The front cover is what the user sees of a panel-mounted circuit breaker. It hides a steel mechanism that counts as live. Sizes in mm: x from the centreline, y toward the supply end, z from the panel.
- Sits on an inner cover at z 63, held by two 2.9 mm screws at x ±41, y 12.
- Butts against a second cover at y −25.5, whose top is at z 77.
- Leaves the panel screws free, at x ±15, y 56; their driver needs 8.5 mm.
- Passes a door opening 85 wide, y −25 to 45. The door's back is at z 78.
- Handle: pivot at y 14.3, z 47; curved skirt of 38.5 radius, 20 wide; grip 13.2 wide and 9.2 thick at the skirt. It leans 13.5° to the supply end at on. The other way it leans 6.5° when tripped, 18° at off and 19.5° at the end of its reset.
- Test button 5.4 × 6.6 at x −7.3, y −19.1, top at z 84.7.
- Shows on, off and tripped. Volume: 100,000 a year.

A visible, insulating shell with knocks from hands and doors suits flame-retardant polycarbonate, injection moulded with walls of about 2 mm.

The body stops at z 77, just under the door. Only a nose of 83.5 × 68 mm passes through the opening. On it stands a narrow crown with a dome of 41 mm radius. The dome's inside follows the handle's skirt at 0.5 mm, so the skirt closes the slot from below as the handle swings. The slot is 14.6 mm wide, 0.7 mm clear of the grip on each side.

The two screws sit in notches that open to the nose's sides, with their seats sunk to z 74. Round notches at the supply end clear the panel screws, so the breaker can be mounted with this cover in place.

Sunk marks beside the slot stand for the three handle positions. The OFF mark's floor follows the dome, 0.3 mm deep, which leaves about 1.5 mm of wall over the mechanism; a flat floor at z 84.3 would leave only 0.17 mm at its thinnest. The tripped mark is at y 9.7, where the middle of the tripped grip crosses the dome, with its floor at z 87.2; at y 15.7 it would lie past the grip's edge, toward ON. Label seats are sunk 0.3 mm. Every opening can be formed from the front or from below, so a plain two-part mould makes the cover.

The model, in FreeCAD:

```python
"""Front cover."""

import math
import FreeCAD as App
import Part
from FreeCAD import Vector

DRAFT, WALL, EDGE, PLAY = 0.6, 2, 0.6, 0.2
WIDTH, END, PITCH = 90, 82, 30
WALLS = (-PITCH / 2, PITCH / 2)
SIDES = (-WIDTH / 2, WIDTH / 2)
DECK = 63
STEP = 72
FACE = 77
NOSE = 81.5
CROWN = 84.5
COVER_SPLIT = -25.5
STEP_Y = 56
FACE_Y = 49
NOSE_W, NOSE_Y, CROWN_W, CROWN_Y, DOME, DOME_R = 83.5, (-24, 44), 24.5, (-24, 40), (15, 47), 41
SLOT_W, SLOT_Y = 14.6, (-4.3, 32.3, 36)
MOUNT_WELL = 8.5
MOUNT_RIM = 10.8
SEAL_D = 3
CLEAR = 3.2
FRONT_SCREWS, FRONT_SEAT = [(-41, 12), (41, 12)], 74
HANDLE = (14.3, 47)
BUTTON = (-7.3, -22.4)
BUTTON_CAP = (5.4, 6.6)


def taper(zs):
    """How far a drafted side leans in between two levels."""
    return abs(zs[1] - zs[0]) * math.tan(math.radians(DRAFT))


def drafted(near, far):
    """The solid between a wire and its narrower copy at another level."""
    return Part.makeLoft([near, far], True, True)


def rectangle(x, y, z, a, b, r=0):
    """A rectangle of half sizes a and b about (x, y), with corners of radius r."""
    if not r:
        corners = [(-a, -b), (a, -b), (a, b), (-a, b), (-a, -b)]
        return Part.makePolygon([Vector(x + u, y + v, z) for u, v in corners])
    arcs = []
    for i, (u, v) in enumerate([(1, 1), (-1, 1), (-1, -1), (1, -1)]):
        circle = Part.Circle(Vector(x + u * (a - r), y + v * (b - r), z), Vector(0, 0, 1), r)
        arcs.append(Part.ArcOfCircle(circle, i * math.pi / 2, (i + 1) * math.pi / 2))
    edges = []
    for i, arc in enumerate(arcs):
        edges.append(Part.LineSegment(arcs[i - 1].EndPoint, arc.StartPoint).toShape())
        edges.append(arc.toShape())
    return Part.Wire(edges)


def block(width, ys, zs, xs=(0,), r=0, edge=0):
    """Drafted blocks or pockets, centred on each of xs; edge rounds the far rim."""
    a, b, y, t = width / 2, abs(ys[1] - ys[0]) / 2, sum(ys) / 2, taper(zs)
    solids = []
    for x in xs:
        solid = drafted(rectangle(x, y, zs[0], a, b, r),
                        rectangle(x, y, zs[1], a - t, b - t, r - t if r else 0))
        if edge:
            rim = [e for e in solid.Edges if abs(e.CenterOfMass.z - zs[1]) < 0.01]
            solid = solid.makeFillet(edge, rim)
        solids.append(solid)
    return solids


def peg(d, places, zs):
    """Drafted wells from level zs[0] down to zs[1], their seams away from the middle."""
    solids = []
    for x, y in places:
        base = Vector(x, y, zs[1])
        cone = Part.makeCone(d / 2 - taper(zs), d / 2, zs[0] - zs[1], base)
        solids.append(cone.rotated(base, Vector(0, 0, 1), math.degrees(math.atan2(y, x))))
    return solids


def dome(centre, radius, z, half):
    """The part above level z of a cylinder along x, half long each way."""
    y, h = centre[0], math.sqrt(radius ** 2 - (z - centre[1]) ** 2)
    left, right = Vector(-half, y - h, z), Vector(-half, y + h, z)
    arc = Part.Arc(left, Vector(-half, y, centre[1] + radius), right).toShape()
    chord = Part.LineSegment(right, left).toShape()
    return Part.Face(Part.Wire([arc, chord])).extrude(Vector(2 * half, 0, 0))


def step_notches(e):
    """Rebated notches in the step at the end e, which clear the fixing screws."""
    places = [(x, e * STEP_Y) for x in WALLS + SIDES]
    return [
        peg(MOUNT_WELL + 0.3, places, (STEP, DECK)),
        peg(MOUNT_RIM, places, (STEP, STEP - 1)),
        block(MOUNT_RIM - 0.3, (e * (STEP_Y - 1), e * (STEP_Y + 1)), (STEP, DECK), WALLS + SIDES),
    ]


def button_outline(z, gap=0, inset=0):
    w, h = BUTTON_CAP[0] / 2 + gap - inset, BUTTON_CAP[1] + gap - inset
    low = inset - gap
    c = 1.2 - (2 - math.sqrt(2)) * inset
    corners = [(-w, low), (w, low), (w, h - c), (w - c, h), (-w, h), (-w, low)]
    return Part.makePolygon([Vector(BUTTON[0] + u, BUTTON[1] + v, z) for u, v in corners])


def screw_notch(x, y, z, r):
    """A slot from a front screw out through the side."""
    start = math.pi / 2 if x > 0 else -math.pi / 2
    arc = Part.ArcOfCircle(Part.Circle(Vector(x, y, z), Vector(0, 0, 1), r), start, start + math.pi)
    a, b, out = arc.StartPoint, arc.EndPoint, Vector(0.2 * x, 0, 0)
    return Part.Wire([
        arc.toShape(),
        Part.LineSegment(b, b + out).toShape(),
        Part.LineSegment(b + out, a + out).toShape(),
        Part.LineSegment(a + out, a).toShape(),
    ])


# The room inside
rear = COVER_SPLIT + WALL
room = dome(HANDLE, DOME_R - WALL, NOSE - WALL, CROWN_W)
room = room.common(block(CROWN_W - 2 * WALL, CROWN_Y, (NOSE - WALL, HANDLE[1] + DOME_R))[0])
spaces = [
    block(WIDTH - 2 * WALL, (rear, STEP_Y - WALL), (DECK, STEP - WALL), r=1),
    block(WIDTH - 2 * WALL - 0.4, (rear + 0.2, FACE_Y - WALL), (STEP - WALL, FACE - WALL), r=1),
    block(NOSE_W - 2 * WALL, (NOSE_Y[0] + 1.2, NOSE_Y[1] - WALL), (FACE - WALL, NOSE - WALL), r=1),
]
for ys in (CROWN_Y[0] + 1.3, SLOT_Y[0] - 2.3), (SLOT_Y[1] + 3.2, CROWN_Y[1] - WALL):  # the ribs between close on the handle's skirt
    spaces.append(block(CROWN_W - 3.6, ys, (NOSE - WALL, CROWN - WALL)))
spaces.append(block(7, (COVER_SPLIT - 1, rear + 2), (DECK, FACE - WALL), [BUTTON[0]]))
for solids in spaces:
    room = room.fuse(solids).removeSplitter()
for solids in (
    peg(MOUNT_WELL + 2 * WALL + 0.5, [(x, STEP_Y) for x in WALLS + SIDES], (STEP, DECK)),
    peg(6, [(0, 53)], (STEP, STEP - 6)),
    peg(10.4, FRONT_SCREWS, (NOSE, FRONT_SEAT - WALL)),
    peg(6.6, FRONT_SCREWS, (FRONT_SEAT, DECK)),
):
    room = room.cut(solids)
room = room.removeSplitter()

# The cover's outside
part = block(WIDTH, (COVER_SPLIT, STEP_Y), (DECK, FACE), edge=EDGE)[0]
part = part.cut(block(WIDTH + 4, (FACE_Y, END), (FACE, STEP))).removeSplitter().Solids[0]
rims = [e for e in part.Edges if e.Length > 80 and any(
    math.dist((e.CenterOfMass.y, e.CenterOfMass.z), p) < 0.5 for p in ((FACE_Y, FACE), (STEP_Y, STEP)))]
part = part.makeFillet(EDGE - 0.1, rims)
part = part.fuse(block(NOSE_W, NOSE_Y, (FACE, NOSE), edge=EDGE)).removeSplitter()
part = part.fuse(block(CROWN_W, CROWN_Y, (FACE, CROWN), edge=0.4)).removeSplitter()
part = part.fuse(dome(DOME, DOME_R, CROWN, CROWN_W / 2 - 0.5)).removeSplitter()
part = part.cut(room)

# The handle's slot
slot = [(SLOT_Y[0] + 1.1, NOSE), (SLOT_Y[1], NOSE), (SLOT_Y[1], CROWN - 1), (SLOT_Y[2], CROWN),
        (SLOT_Y[2], 90), (SLOT_Y[0], 90), (SLOT_Y[0], CROWN)]
slot = Part.makePolygon([Vector(-SLOT_W / 2, y, z) for y, z in slot + slot[:1]])
part = part.cut(Part.Face(slot).extrude(Vector(SLOT_W, 0, 0)))

opening = drafted(button_outline(CROWN, PLAY),
                  button_outline(CROWN - WALL, PLAY, taper((CROWN, CROWN - WALL))))
part = part.cut(opening)

# Label seats with their knock-outs, the trim grooves, the badge's seat, and the marks for OFF, tripped and ON
for solids in (
    block(20, (-18, 32), (NOSE, NOSE - 0.3), (-26.2, 26.2), r=1.5),
    peg(3.5, [(-19, 10.5), (19, 10.5)], (NOSE, NOSE - 0.9)),
    block(27.5, (33.5, 35.5), (NOSE, NOSE - 0.3), (-26.2, 26.2)),
    block(21, (36.3, 40), (NOSE, NOSE - 0.3), [27.5], r=0.6),
    block(20, (-13.5, -8.5), (CROWN, CROWN - 0.3), r=0.6),
    block(12.5, (-22.7, -15.5), (CROWN, CROWN - 0.3), [3.75], r=0.6),
    peg(2.8, [(9.6, 1)], (CROWN + 2, CROWN - 0.2))[0].cut(
        dome(DOME, DOME_R - 0.3, NOSE, CROWN_W / 2)).Solids,  # the floor follows the dome, to keep the wall over the mechanism
    block(3, (9.2, 10.2), (CROWN + 4, CROWN + 2.7), [9.6]),
    block(1, (26.5, 30), (CROWN + 3, CROWN + 0.5), [9.6]),
):
    part = part.cut(solids)

notches = [drafted(screw_notch(x, y, NOSE, 3.3),
                   screw_notch(x, y, FRONT_SEAT, 3.3 - taper((NOSE, FRONT_SEAT)))) for x, y in FRONT_SCREWS]
for solids in [
    notches,
    peg(CLEAR + PLAY, FRONT_SCREWS, (FRONT_SEAT, DECK)),
    peg(SEAL_D, [(0, 53)], (STEP, STEP - 4)),
] + step_notches(1):
    part = part.cut(solids)

result = part.removeSplitter()
Part.show(result)
```
